A robot's cable loom rises through its hollow waist and is clamped above it. The bracket holds that clamp and turns with the turret. Datum: waist axis and turret floor; x outward, z up.
- Clamp: two plastic halves, 71 wide and 30 high, centred at z 152. Its back lies at x 29, and two M6 screws come through it at y ±26 and need threads.
- Turret floor: M6 threads at (54, ±12).
- A fixed sleeve stands 4 above the floor round the axis, tapering to 52 across at its end. The bracket turns round it ±165° and must clear it by 4.
- Above z 170 the loom bends away to the side; keep that space free.
- Pull of the loom: 100 N in any direction.
- Leads rub past the edges.

One bend is enough: an upright face for the clamp and a foot for the floor. The part is laser-cut from 6 mm S235, 72 mm wide, a millimetre more than the clamp. The thickness gives the clamp screws six full turns of M6 thread, so no loose nuts are needed behind it.

At 100 N the foot sees 100 × 152 = 15.2 N m. Across the two screw holes that makes 15,200 / ((72 − 13.2) × 6² / 6) = 43 MPa.

The bend also solves the tight spot at the sleeve. With a 6 mm inside radius the outer corner is rounded to 12 mm, and the metal curves away just where the sleeve's end stands, leaving 5 mm. The upright ends at z 167, level with the clamp. After cutting, the bracket is tumbled to take the edges off, then powder-coated with its threads masked.

CAD program (FreeCAD, mm):

```python
"""Loom bracket. It stands on the turret's floor and holds the loom's clamp over the sleeve.
The origin lies on the waist axis at the middle of the clamp, 152 above the turret's floor."""

import math
import FreeCAD as App
import Part
from FreeCAD import Vector

X, Y, Z = Vector(1, 0, 0), Vector(0, 1, 0), Vector(0, 0, 1)
METRIC = {6: (1, 6.6, 10, 5)}

TURRET_FLOOR = 223
LOOM_CLAMP_W = 30
LOOM_CLAMP_H = 58
LOOM_CLAMP_PITCH = 52
TURRET_CLAMP_Z = 375
LOOM_BRACKET_T, LOOM_BRACKET_W, LOOM_BRACKET_TOE = 6, 72, 72
LOOM_CLAMP_BOLTS = [Vector(LOOM_CLAMP_H / 2, y, 0) for y in (-LOOM_CLAMP_PITCH / 2, LOOM_CLAMP_PITCH / 2)]  # in a clamp's frame
LOOM_BRACKET_BOLTS = [Vector(54, y, TURRET_FLOOR + LOOM_BRACKET_T - TURRET_CLAMP_Z) for y in (-12, 12)]  # in the frame of the turret's clamp


def bent(face, top, floor, toe, t, y):
    """Section of bent sheet: an upright and a foot, the metal lies inside the corner (face, floor), inside radius t."""
    def arc(r):
        """Start, middle and end of the bend, from the upright to the foot."""
        cx, cz = face + 2 * t, floor + 2 * t
        k = r * math.sqrt(0.5)
        return Vector(cx - r, y, cz), Vector(cx - k, y, cz - k), Vector(cx, y, cz - r)

    outer, inner = arc(2 * t), arc(t)
    a, b = Vector(face, y, top), Vector(face + t, y, top)
    c, d = Vector(toe, y, floor), Vector(toe, y, floor + t)
    edges = [
        Part.LineSegment(a, outer[0]).toShape(),
        Part.Arc(*outer).toShape(),
        Part.LineSegment(outer[2], c).toShape(),
        Part.LineSegment(c, d).toShape(),
        Part.LineSegment(d, inner[2]).toShape(),
        Part.Arc(*reversed(inner)).toShape(),
        Part.LineSegment(inner[0], b).toShape(),
        Part.LineSegment(b, a).toShape(),
    ]
    return Part.Face(Part.Wire(edges))


def rods(points, way, d, length):
    """Round bosses from each point along way."""
    return [Part.makeCylinder(d / 2, length, p, way) for p in points]


face, floor = LOOM_CLAMP_H / 2, TURRET_FLOOR - TURRET_CLAMP_Z
section = bent(face, LOOM_CLAMP_W / 2, floor, LOOM_BRACKET_TOE, LOOM_BRACKET_T, -LOOM_BRACKET_W / 2)
bracket = section.extrude(Y * LOOM_BRACKET_W)
# Clearance holes
bracket = bracket.cut(rods(LOOM_BRACKET_BOLTS, -Z, METRIC[6][1], LOOM_BRACKET_T))
# Threads at the major diameter
bracket = bracket.cut(rods(LOOM_CLAMP_BOLTS, X, 6, LOOM_BRACKET_T))

result = bracket.removeSplitter()
Part.show(result)
```
